- Carries the head of a burette clamp out from a stand's upright, and lets the user set reach and roll by hand.
- Datum: the upright's centre line. The head's rear face must be adjustable from 43 to 143 mm out.
- The shaft lies in a V seat about 19.5 mm long, centred on the datum. The seat takes bars of 6 to 16 mm, and a screw presses the shaft into it with 830 N.
- The head has a 5.5 mm round hole, 10.5 mm deep, in a rear face 13 mm wide. The joint must be permanent and must not turn.
- Load: 5 N, acting 102.5 mm in front of the head's rear face.
- Wiped with detergent and 70% ethanol; the screw and V rub on the surface.
- 30,000 a year.

Reach sets the length. With the head 143 mm out, the shaft must still fill the V, which extends almost 10 mm behind the upright's centre line. That makes 153 mm.

I use 7.94 mm stock bar. Fully drawn out, the load acts 236 mm from the front edge of the seat and gives 5 N x 236 mm / 49 mm³ = 24 MPa, so plain S235 is enough.

The front end is turned down to a 5.55 mm spigot, 10 mm long, and knurled. Pressed into the 5.5 mm hole, the knurl stops the head from turning. The hole is 0.5 mm deeper than the spigot, so the shoulder seats on the head's rear face and fixes its position. At the spigot's root the load gives 5 N x 102.5 mm / 16.8 mm³ = 31 MPa.

Both ends of the bar are chamfered 0.5 mm. Chrome plating resists the wiping and gives a smooth surface to slide.

The part in OpenSCAD (millimetres):

```openscad
// Prong shaft, along z. z = 0 is the shoulder that seats on the head's rear face, and the spigot points to +z.
// The upright's centre line, the brief's datum, passes at z = -43 to -143, depending on the reach.

$fn = 96;

CHAMFER = 0.5;
PRONG_SHAFT_L = 153;
PRONG_SHAFT_D = 7.938;  // stock bar
SPIGOT_D = 5.55;
SPIGOT_L = 10;
eps = 0.01;

// Round bar standing on z = 0, chamfered at both ends
module bar(d, length) {
    r = d / 2;
    rotate_extrude()
        polygon([
            [0, 0],
            [r - CHAMFER, 0],
            [r, CHAMFER],
            [r, length - CHAMFER],
            [r - CHAMFER, length],
            [0, length]
        ]);
}

// Spigot with a chamfered tip, rooted eps below z = 0
module spigot(d, length) {
    r = d / 2;
    rotate_extrude()
        polygon([
            [0, -eps],
            [r, -eps],
            [r, length - CHAMFER],
            [r - CHAMFER, length],
            [0, length]
        ]);
}

union() {
    translate([0, 0, -PRONG_SHAFT_L])
        bar(PRONG_SHAFT_D, PRONG_SHAFT_L);
    spigot(SPIGOT_D, SPIGOT_L);  // knurled
}
```
